A servo motor must hang in line with a ball screw, with a jaw coupling between them. Distances run from the bearing plate's face along the screw axis, which lies 31 mm above the machine bed. The plate has a spigot of 33 mm diameter, 6 mm high, and four M4 threads at the quarters of a 41 mm circle. The coupling, 30 mm across and 35 mm long, starts at 15 mm and must grip the last 11 mm of the motor's 30 mm long shaft. Its two clamp screws face up, at 20.5 and 44.5 mm, 10.7 mm to one side, and are tightened last. The motor has a 60 mm square flange, a 50 mm pilot 3 mm high and four 5.5 mm holes on a 70 mm circle at 45°. A lid of 54 × 50 mm with M3 screws on 44 × 39 mm closes the top. Peak torque is 1.91 Nm; 1,000 housings are made a year.

The torque is small; alignment of the two shafts decides this part. I start from a hollow 6061-T6 extrusion, 62 × 58 mm, and bore the 33 mm and 50 mm pilot seats in one set-up, so they share an axis.

The length follows from the coupling: 15 + 35 + (30 − 11) = 69 mm. The height of 58 mm leaves 2 mm to the bed.

The wall at the plate is 8 mm thick, with four clearance holes. Behind it the room is bored to 49 mm, so the M4 heads, which reach 48 mm across, can go in from the motor's end. The motor's M5 threads lie in the corners, where the round bore leaves the most metal.

A 44 × 30 mm window reaches both clamp screws. The lid sits in a recess 1 mm deep. Its screws lie 19.5 mm off centre, where about 13 mm of metal stands above the bore, enough for 9 mm holes.

The part in CadQuery (millimetres):

```python
"""Coupling housing."""

import cadquery as cq

HOUSING_L = 69
LEAD_IN = 0.4  # chamfer at the mouths of the pilot bores
CLEAR = {3: 3.4, 4: 4.5, 5: 5.5}  # ISO 273 medium clearance holes
PITCH = {2.5: 0.45, 3: 0.5, 4: 0.7, 5: 0.8, 6: 1}
PILOT_D = 33
HOUSING_PCD = 41
HOUSING_W, HOUSING_H, HOUSING_R = 62, 58, 4
HOUSING_WALL, ROOM_D = 8, 49
WINDOW = (44, 30, 4)
LID = (54, 50, 3)
LID_SCREWS = (44, 39)
LID_SUNK, LID_PLAY = 1, 0.3
LID_THREAD, LID_DRILL = 7, 9
MOTOR_PILOT = 50
MOTOR_PILOT_H = 3
MOTOR_PCD = 70
MOTOR_THREAD, MOTOR_DRILL = 8.5, 11


def tapped(size, thread, drilled):
    """A blind tapped hole down from z = 0."""
    core = size - PITCH[size]
    return (
        cq.Workplane("XZ")
        .polyline([
            (0, 0),
            (size / 2, 0),
            (size / 2, -thread),
            (core / 2, -thread),
            (core / 2, -drilled),
            (0, -drilled - 0.18 * core),
        ])
        .close()
        .revolve(360, (0, 0), (0, 1))
        .val()
    )


def pocket(length, width, radius, depth):
    """A rounded pocket down from the top of the housing."""
    return (
        cq.Workplane("XY", origin=(HOUSING_L / 2, 0, HOUSING_H / 2 - depth))
        .rect(length, width)
        .extrude(depth)
        .edges("|Z")
        .fillet(radius)
    )


# H7 seat for the motor's pilot and the coupling's room
seat = HOUSING_L - MOTOR_PILOT_H - 1
bore = (
    cq.Workplane("XY")
    .polyline([
        (0, 0),
        (0, PILOT_D / 2 + LEAD_IN),
        (LEAD_IN, PILOT_D / 2),
        (HOUSING_WALL, PILOT_D / 2),
        (HOUSING_WALL, ROOM_D / 2),
        (seat, ROOM_D / 2),
        (seat, MOTOR_PILOT / 2),
        (HOUSING_L - LEAD_IN, MOTOR_PILOT / 2),
        (HOUSING_L, MOTOR_PILOT / 2 + LEAD_IN),
        (HOUSING_L, 0),
    ])
    .close()
    .revolve(360, (0, 0), (1, 0))
)

clearance_holes = (
    cq.Workplane("YZ")
    .polarArray(HOUSING_PCD / 2, 0, 360, 4)
    .circle(CLEAR[4] / 2)
    .extrude(HOUSING_WALL)
)

motor_thread = tapped(5, MOTOR_THREAD, MOTOR_DRILL)
motor_holes = (
    cq.Workplane("YZ", origin=(HOUSING_L, 0, 0))
    .polarArray(MOTOR_PCD / 2, 45, 360, 4)
    .eachpoint(lambda loc: motor_thread.moved(loc), True)
)

lid_thread = tapped(3, LID_THREAD, LID_DRILL)
lid_holes = (
    cq.Workplane("XY", origin=(HOUSING_L / 2, 0, HOUSING_H / 2 - LID_SUNK))
    .rarray(LID_SCREWS[0], LID_SCREWS[1], 2, 2)
    .eachpoint(lambda loc: lid_thread.moved(loc), True)
)

housing = (
    cq.Workplane("YZ")
    .rect(HOUSING_W, HOUSING_H)
    .extrude(HOUSING_L)
    .edges("|X")
    .fillet(HOUSING_R)
    .cut(bore)
    .cut(clearance_holes)
    .cut(motor_holes)
    .cut(pocket(*WINDOW, HOUSING_H / 2))
    .cut(pocket(LID[0] + 2 * LID_PLAY, LID[1] + 2 * LID_PLAY, LID[2] + LID_PLAY, LID_SUNK))
    .cut(lid_holes)
)

result = housing
```
